- One cheek of a fork from which a grapple's gear case hangs and tilts, on an excavator's wrist.
- Datum: underside of the wrist's base plate, 210 mm wide and 30 thick, to which the lug is welded.
- A 45 mm pin lies 108 mm below, on the base's centre line. It is held still in the lugs.
- Two lugs make a fork, 64 mm over their outer faces. Between them swings a 20 mm plate with a 3 mm bush flange and 1 mm of play.
- One fork stands at the base's front and one at its rear, each with its outer lug flush with the base's edge.
- The case's lid passes under the inner lug, 47 mm from the pin's axis.
- The case swings 40 degrees each way.
- Load: up to 45 kN on each lug, up or down, when the tool pries.
- Mud, grit and shocks.
- 80 a year, four per machine.

The fork's width fixes the thickness: 64 mm less the 24 mm that the swinging plate takes leaves two lugs of 20 mm. I cut them from S355 by laser and bore the 45 mm holes in line.

The pin doesn't turn in the lug, so it needs no bush. At 45 kN it bears 45,000 / (45 x 20) = 50 MPa. The round end has a 45 mm radius, which leaves 22.5 mm of steel round the hole, and the eye also sees about 50 MPa in tension. It clears the case's lid by 2 mm at every tilt.

Towards the base the lug widens in straight flanks to 160 mm. That gives a long weld against sideways knocks and leaves 25 mm of base plate free at each end for it. But the outer lug is flush with the base's edge, which leaves no ledge for a fillet weld on that face, and the 24 mm gap behind it is too narrow for a torch. A square root would leave that lug without a sound weld. So I mill a 45 degree bevel, 18 mm deep, along one face of the root. It leaves a 2 mm land for the lug to stand on, and the lug is welded right through from outside the fork. The outline is symmetrical, so one piece serves all four places, turned so that its bevel faces out of the fork.

The part in build123d (millimetres):

```python
"""Tilt lug. The base plate's underside is at z = -130, and the lug hangs down from it; x = 0 is the middle of its thickness."""

import functools
import math
from collections import namedtuple
from build123d import *

S355 = "structural steel S355"
GREY = "#4a4b4d paint"
LINK_PIN = 45
LUG = 20
X = Vector(1, 0, 0)
Z = Vector(0, 0, 1)
Round = namedtuple("Round", "x y r")  # in an outline: an arc about this centre


def contour(corners):
    """A closed wire through corners: (x, y), (x, y, fillet radius) or Round."""
    if sum(a[0] * b[1] - a[1] * b[0] for a, b in zip(corners, corners[1:] + corners[:1])) < 0:
        corners = corners[::-1]
    centres = [Vector(c[0], c[1]) for c in corners]
    radii = [c.r if isinstance(c, Round) else 0 for c in corners]
    count = len(corners)
    ways = []
    for k in range(count):
        step = centres[(k + 1) % count] - centres[k]
        lean = math.asin((radii[k] - radii[(k + 1) % count]) / step.length)
        ways.append(step.normalized().rotate(Axis.Z, math.degrees(lean)))
    arcs = []
    for k, corner in enumerate(corners):
        before, after = ways[k - 1], ways[k]
        turn = math.atan2(before.cross(after).Z, before.dot(after))
        if isinstance(corner, Round):
            arcs.append((centres[k] + before.cross(Z) * corner.r, before, centres[k] + after.cross(Z) * corner.r))
        else:
            back = (corner[2] if len(corner) > 2 else 0) * math.tan(abs(turn) / 2)
            arcs.append((centres[k] - before * back, before, centres[k] + after * back))
    edges = []
    for (start, way, end), (onward, _, _) in zip(arcs, arcs[1:] + arcs[:1]):
        if (end - start).length > 1e-6:
            edges.append(Edge.make_tangent_arc(start, way, end))
        if (onward - end).length > 1e-6:
            edges.append(Edge.make_line(end, onward))
    return Wire(edges)


def ring_wire(x, y, d):
    return Wire(Edge.make_circle(d / 2, Plane(origin=(x, y, 0))))


def sketch(corners, holes=(), windows=()):
    """A flat face. corners: an outline, or a diameter; holes: (x, y, d); windows: outlines."""
    outer = contour(corners) if isinstance(corners, list) else ring_wire(0, 0, corners)
    return Face(outer, [ring_wire(*hole) for hole in holes] + [contour(window) for window in windows])


def wall(corners, t, holes=(), windows=(), x=0, mode=Mode.ADD):
    """Extrudes an end view (y, z), t thick about x."""
    extrude(Plane.YZ.offset(x - t / 2) * sketch(corners, holes, windows), t, dir=X, mode=mode)


PIECES = {}


def listed(make, entry):
    PIECES[make.__name__[5:].replace("_", " ").capitalize()] = entry
    return functools.cache(make)


def made(material, finish, **more):
    """Enters a piece that the shop makes in the parts list."""
    return lambda make: listed(make, {"folder": make.__name__[5:], "material": material, "finish": finish, **more})


HEAD_FLOOR = -100
TILT_Z = -238
HEAD_BASE_T = 30  # thickness of the wrist's base plate
ROOT_BEVEL = 18  # at 45 degrees, for a weld right through; leaves a 2 mm land


@made(S355, GREY)
def make_tilt_lug():
    with BuildPart() as p:
        wall([(-80, HEAD_FLOOR - HEAD_BASE_T), (80, HEAD_FLOOR - HEAD_BASE_T), Round(0, TILT_Z, 45)], LUG, holes=[(0, TILT_Z, LINK_PIN)])
        chamfer(p.edges().filter_by(Axis.Y).sort_by(Axis.X)[-1], ROOT_BEVEL)  # this face looks out of the fork
    return p.part


result = make_tilt_lug()
```
